A servo's flat lead leaves through the end wall of its plastic bottom cover and must neither chafe there nor bend sharply. Datum: the lead's axis at the wall's inner face. The lead has three 1.2 mm cores side by side, 3.6 x 1.2 mm overall. The wall is 1.25 mm thick and has a notch 5.4 mm wide and 2.7 mm high, open on one side until the neighbouring shell closes it. Inside, there is the same 2.7 mm of height and at least 8 mm of width, with 1.5 mm free behind the wall. Outside, stay within 8 mm of the datum, so that the mounting tabs still overhang the part. Users pull on the lead by hand, at -10 to 50 °C. It is slid onto the lead before soldering, and should need no tools or glue. We build 100,000 servos a year, one in each.

Bending and gripping both call for a soft material, so the boot is moulded in TPE, with a slot for the flat lead formed by a side core.

The neck through the wall is 5.7 x 3.0 mm, 0.3 mm larger each way than the notch. Closing the case squeezes it onto the lead, which gives the grip without glue. How much pull it holds must be tested.

Inside the wall, a flange 7.6 mm wide and 1 mm thick overlaps the notch by 1.1 mm on each side and stops the boot from being pulled out. Outside, a slightly larger step rests against the wall, followed by a rounded collar of 6.9 x 3.9 mm.

From there the boot tapers to 4.8 x 2.4 mm at its tip, 6.9 mm from the datum. The wall round the lead thins to 0.6 mm, so the boot grows more flexible toward the end and spreads the bend.

The part in FreeCAD (millimetres):

```python
"""Boot."""

import math

import FreeCAD as App
import Part
from FreeCAD import Vector

COVER_H = 3.8
COVER_WALL = 1.25
COVER_FLOOR = 1.1
CORE_D = 1.2
NECK_W, NECK_H, BOOT_SQUEEZE = 5.4, COVER_H - COVER_FLOOR, 0.3  # the cover squeezes the neck onto the lead
FLANGE_W, FLANGE_T = 7.6, 1
COLLAR_X, COLLAR_T, COLLAR_W, COLLAR_H = 1.9, 1, 6.9, 3.9
BOOT_L, BOOT_ROOT = 6.9, (5.9, 2.9)
BOOT_TIP = (4.8, 2.4)


def rounded_rectangle(x, width, height, radius):
    """A wire across the lead at -x, centred on its axis."""
    y, z = width / 2 - radius, height / 2 - radius
    arcs = []
    for cy, cz, start in ((y, z, 0), (-y, z, 90), (-y, -z, 180), (y, -z, 270)):
        angles = [math.radians(start + turn) for turn in (0, 45, 90)]
        points = [Vector(-x, cy + radius * math.cos(a), cz + radius * math.sin(a)) for a in angles]
        arcs.append(Part.Arc(*points))
    edges = []
    for i, arc in enumerate(arcs):
        following = arcs[(i + 1) % 4]
        edges.append(arc.toShape())
        edges.append(Part.LineSegment(arc.EndPoint, following.StartPoint).toShape())
    return Part.Wire(edges)


def slot(x, length, width):
    """A slot's wire across the lead at -x, long in Y."""
    r = width / 2
    y = length / 2 - r
    return Part.Wire([
        Part.LineSegment(Vector(-x, -y, -r), Vector(-x, y, -r)).toShape(),
        Part.Arc(Vector(-x, y, -r), Vector(-x, y + r, 0), Vector(-x, y, r)).toShape(),
        Part.LineSegment(Vector(-x, y, r), Vector(-x, -y, r)).toShape(),
        Part.Arc(Vector(-x, -y, r), Vector(-x, -y - r, 0), Vector(-x, -y, -r)).toShape(),
    ])


def extrude(wire, amount):
    return Part.Face(wire).extrude(Vector(amount, 0, 0))


def make_boot():
    """Origin: on the lead's axis at the cover's inner wall; it points to -X."""
    flange = extrude(rounded_rectangle(-FLANGE_T, FLANGE_W, NECK_H, 0.4), -FLANGE_T)
    neck = extrude(
        rounded_rectangle(0, NECK_W + BOOT_SQUEEZE, NECK_H + BOOT_SQUEEZE, 0.3), -COVER_WALL
    )
    shoulder = extrude(
        rounded_rectangle(COVER_WALL, COLLAR_W - 0.7, COLLAR_H - 0.6, 0.5),
        COVER_WALL - COLLAR_X - 0.2,
    )
    root = rounded_rectangle(COLLAR_X + COLLAR_T - 0.1, *BOOT_ROOT, 0.3)
    tip = rounded_rectangle(BOOT_L, *BOOT_TIP, 0.3)
    sleeve = Part.makeLoft([root, tip], True, True)
    collar = Part.makeBox(
        COLLAR_T, COLLAR_W, COLLAR_H,
        Vector(-COLLAR_X - COLLAR_T, -COLLAR_W / 2, -COLLAR_H / 2),
    )
    collar = collar.makeFillet(0.35, collar.Edges)
    boot = flange.multiFuse([neck, shoulder, sleeve, collar]).removeSplitter()
    cores = extrude(slot(-FLANGE_T, 3 * CORE_D, CORE_D), -BOOT_L - FLANGE_T)
    return boot.cut(cores)


result = make_boot()
Part.show(result)
```
